- Keeps electrical noise off a photodiode and its input tracks on a small circuit board.
- Datum: on the board's front face, at the line that divides the photodiode's two segments; z up.
- Sensitive area: z -1.2 to 3.2. Light comes from the front through an opening 2.4 mm wide.
- Input tracks to be covered lie mainly below the photodiode.
- Free chamber over the board: 6.5 mm wide, z -5.4 to 3.6, 1.5 mm deep.
- Must connect to 0 V copper on the board, on both sides of the photodiode.
- Sealed inside a case, -25 to 55 °C, shocks of 500 m/s².
- Needed: 100,000 a year.

A grounded metal roof does the job, and at this volume a progressive die makes it in one strip. Brass C260 bends well and, once tinned, solders directly to the 0 V pads.

The sheet is 0.15 mm thick, folded into a channel 6 mm wide, 7.6 mm long and 1.4 mm high. This leaves 0.25 mm on each side of the chamber and 0.1 mm in front. The two long legs stand on the board on either side of the photodiode and carry the ground connection. Their inner bend radius equals the sheet thickness.

The roof starts 5.1 mm below the dividing line, over the input tracks. Its eye is 2.4 mm wide, as wide as the incoming light. It begins 1.7 mm below the dividing line, just clear of the sensitive area, and is open at the upper end, so no crossbar shades the upper segment.

CAD program (build123d, mm):

```python
"""Shield.

The origin is on the board's front face, 1.3 mm below the photodiode's dividing line. Y here is the brief's z (up),
and z points forward, off the board. SHIELD_Z and EYE_FOOT are heights above the case's bottom, where the dividing line is at 20.1.
"""

from build123d import *

WALL = 1
SHIELD_W, SHIELD_L, SHIELD_H, SHIELD_T, SHIELD_Z = 6, 7.6, 1.4, 0.15, 18.8
EYE_W, EYE_FOOT = 2.4, 18.4


def strip(width, start, end, radius=0):
    """A rectangle, centred across the sketch, from start to end along it."""
    with BuildSketch(mode=Mode.PRIVATE) as shape:
        with Locations((0, (start + end) / 2)):
            Rectangle(width, end - start)
        if radius:
            fillet(shape.vertices(), radius)
    return shape.sketch


with BuildPart() as shield:
    with BuildSketch(Plane.XZ):
        add(strip(SHIELD_W, -SHIELD_H, SHIELD_H, 2 * SHIELD_T))
        add(strip(SHIELD_W - 2 * SHIELD_T, -WALL, SHIELD_H - SHIELD_T, SHIELD_T), mode=Mode.SUBTRACT)
    extrude(amount=SHIELD_L / 2, both=True)
    split(bisect_by=Plane.XY)
    with BuildSketch():
        add(strip(EYE_W, EYE_FOOT - SHIELD_Z, SHIELD_L, 2 * SHIELD_T))
    extrude(amount=SHIELD_H, mode=Mode.SUBTRACT)

result = shield.part
```
